This conductor joins two wire clamps to the fixed contact of a snap switch, at 6 A. Take x from the tier's front, y from the closed side of the housing and z from the tier's foot.

Wires of up to 2.5 mm² lie on its top at z 8.3, at y 2.8 and 6.9. At each, a steel clamp spring 4 mm wide bears under the bar back to x 17. Its leg rises past the bar at x 5.8. A window in the leg, 2.5 mm wide, must let the bar and the wire through, and the window's upper edge presses the wire down with 13 to 24 N. Side walls stand at y 0.7 and 9.0.

At x 20.4 to 21.4 the bar passes a wall through a slot 1.1 mm high; a sill fills that slot up to y 2.7. Behind it, a contact button 3 mm across must sit with its base at (23.8, 5.85, 11.1), facing rearward and 24 degrees up.

A wire may be pulled forward with 50 N. We build 20,000 a year.

Six amps and a 50 N pull suit plain brass C260, 0.8 mm thick, since steel springs do the pressing. It is blanked and bent in a progressive die, and the tail is turned back on the multi-slide. After tumbling, the button is welded on and the bar is tinned with the button masked.

Two fingers, 2.3 mm wide, pass through the 2.5 mm spring windows. A nick 0.2 mm deep in each takes the wire as the window's edge presses it down. The finger still has 2.3 x 0.8 - 1.1 x 0.2 = 1.6 mm² there.

A notch straddles the sill. They overlap by 1.85 mm, so the pull presses on the sill with 50 / (0.8 x 1.85) = 34 MPa. The pull also bends the brass behind the notch. Spread over the overlap, it acts 1.85 / 2 + 0.15 = 1.08 mm from the notch's root. A plate that ends at x 22.5 would leave room to round the corner beside the tail, but only 0.95 mm of brass behind the notch, which gives 50 x 1.08 / (0.8 x 0.95² / 6) = 450 MPa. Half-hard C260 yields at about 360 MPa. So the plate ends at x 22.8, with the corner beside the tail left sharp, since the tail's bend starts at x 22.9. That leaves 1.25 mm of brass and 50 x 1.08 / (0.8 x 1.25² / 6) = 260 MPa, which half-hard strip can take, but this still needs a test.

Behind the wall, a tail 4 mm wide bends up and forward through 114 degrees. That puts its rear face square to the button's direction, 24 degrees above level.

The model, in FreeCAD:

```python
"""NO bar."""

import FreeCAD as App
import Part
from FreeCAD import Vector

PLAY = 0.1
THICK = 9.7
TIER_STEP, TIER_PITCH = 2.2, 13
TIERS = [(i * TIER_STEP, i * TIER_PITCH) for i in range(3)]  # common, NO, NC
LANE_PITCH = 4.1
LANES = [(THICK - LANE_PITCH) / 2, (THICK + LANE_PITCH) / 2]  # two wires a tier
BAR_T, BAR_TOP, BAR_R, BAR_W = 0.8, 8.3, 0.8, 8
BAR_MID, BAR_EDGE = BAR_TOP - BAR_T / 2, (THICK - BAR_W) / 2
POCKET_END = 20.4
END_WALL = 1
FINGER_W, FINGER_ROOT, KNEE_X, TOE_L, TOE_ANGLE = 2.3, 7, 4.9, 1.6, 45
NICK_X, NICK, NICK_DEEP = 6.6, (1, 1.1), 0.2  # coined in each finger; the window's edge presses the wire into it
SILL_H, WAIST_X, PLATE_END = 2, 19, 22.8  # the bar's notch straddles a sill in the pocket's end wall; the brass behind it holds the pull on a wire
SWITCH_Y = 5.85
TAIL_BAR_W = 4
FULCRUM, LEAN, THROW = (33.8, 12), 7, 31  # the switch blade's foot, from the housing's front and underside, as are TIERS; at rest the blade leans to the rear, away from this bar
BLADE_T = 0.5
TIP_AT = 14.2
TIP_H = 1
NO_TAIL = [(90 + THROW - LEAN, BAR_R), 3.2]

Y_AXIS = Vector(0, 1, 0)


def turned(vector, angle):
    """The vector turned in the XZ plane, from +x towards +z."""
    return App.Rotation(-Y_AXIS, angle).multVec(vector)


def middle_line(start, heading, thickness, steps):
    """The run of a bent strip, a bend (angle, inside radius) and a straight length: the bend's centre, the end and the way there."""
    (angle, radius), length = steps
    centre = start + turned(Vector(1, 0, 0), heading + 90) * (radius + thickness / 2)
    way = turned(Vector(1, 0, 0), heading + angle)
    end = centre + turned(start - centre, angle) + way * length
    return centre, end, way


def strip(start, heading, thickness, steps, width):
    """A bent strip, with its width centred on the start."""
    start = start - Y_AXIS * (width / 2)
    centre, end, way = middle_line(start, heading, thickness, steps)
    angle = steps[0][0]
    half = turned(Vector(1, 0, 0), heading + 90) * (thickness / 2)
    end_half = turned(half, angle)
    outer, inner = [
        [centre + turned(p - centre, a) for a in (0, angle / 2, angle)]
        for p in (start - half, start + half)
    ]
    profile = Part.Wire([
        Part.Arc(*outer).toShape(),
        Part.makeLine(outer[2], end - end_half),
        Part.makeLine(end - end_half, end + end_half),
        Part.makeLine(end + end_half, inner[2]),
        Part.Arc(*reversed(inner)).toShape(),
        Part.makeLine(inner[0], outer[0]),
    ])
    return Part.Face(profile).extrude(Y_AXIS * width)


def bar_plate(end, tail_end):
    """The flat part of the bar."""
    bottom = BAR_TOP - BAR_T
    body = Part.makeBox(WAIST_X - FINGER_ROOT, BAR_W, BAR_T, Vector(FINGER_ROOT, BAR_EDGE, bottom))
    others = [
        Part.makeBox(FINGER_ROOT - KNEE_X, FINGER_W, BAR_T, Vector(KNEE_X, y - FINGER_W / 2, bottom))
        for y in LANES
    ]
    others.append(Part.makeBox(end - FINGER_ROOT, SWITCH_Y + TAIL_BAR_W / 2 - BAR_EDGE, BAR_T,
                               Vector(FINGER_ROOT, BAR_EDGE, bottom)))
    others.append(Part.makeBox(tail_end - end, TAIL_BAR_W, BAR_T,
                               Vector(end, SWITCH_Y - TAIL_BAR_W / 2, bottom)))
    notch_l = END_WALL + 3 * PLAY
    notch = Part.makeBox(notch_l, 2 * SILL_H, BAR_T,
                         Vector(POCKET_END + END_WALL / 2 - notch_l / 2, BAR_EDGE - SILL_H, bottom))
    plate = body.multiFuse(others).cut(notch).removeSplitter()
    corners = [  # not the one beside the tail, whose bend starts close behind it
        e for e in plate.Edges
        if e.BoundBox.ZLength > BAR_T / 2 and KNEE_X + PLAY < e.CenterOfMass.x
        and (e.CenterOfMass.x < end - PLAY or e.CenterOfMass.y < BAR_EDGE + PLAY)
    ]
    return plate.makeFillet(0.25, corners)


def tip_place(turn, out, facing):
    """A contact tip, so far out from the blade's middle plane with the blade turned so far, which faces to the rear (1) or the front (-1)."""
    swing = App.Placement(Vector(0, 0, 0), App.Rotation(Y_AXIS, -turn))
    return BLADE * swing * App.Placement(Vector(out, 0, TIP_AT), App.Rotation(Y_AXIS, 90 * facing))


def tail_start(tier, tail, tip):
    """Where a bar's tail begins to bend, so that its end carries that tip."""
    _, end, way = middle_line(Vector(tier[0], 0, tier[1] + BAR_MID), 0, BAR_T, tail)
    seat = tip.multVec(Vector(0, 0, -BAR_T / 2))
    return seat.x - end.x - (seat.z - end.z) * way.x / way.z


BLADE = App.Placement(Vector(FULCRUM[0], SWITCH_Y, FULCRUM[1]), App.Rotation(Y_AXIS, LEAN))
FIXED_OUT = BLADE_T / 2 + 2 * TIP_H
NO_TAIL_X = tail_start(TIERS[1], NO_TAIL, tip_place(THROW, -FIXED_OUT, 1))

plate = bar_plate(PLATE_END, NO_TAIL_X)
toes = [
    strip(Vector(KNEE_X, y, BAR_MID), 180, BAR_T, [(TOE_ANGLE, BAR_R), TOE_L], FINGER_W)
    for y in LANES
]
tail = strip(Vector(NO_TAIL_X, SWITCH_Y, BAR_MID), 0, BAR_T, NO_TAIL, TAIL_BAR_W)
part = plate.multiFuse(toes + [tail])
for y in LANES:
    part = part.cut(Part.makeBox(NICK[0], NICK[1], 2 * NICK_DEEP,
                                 Vector(NICK_X - NICK[0] / 2, y - NICK[1] / 2, BAR_TOP - NICK_DEEP)))

result = part.removeSplitter()
Part.show(result)
```
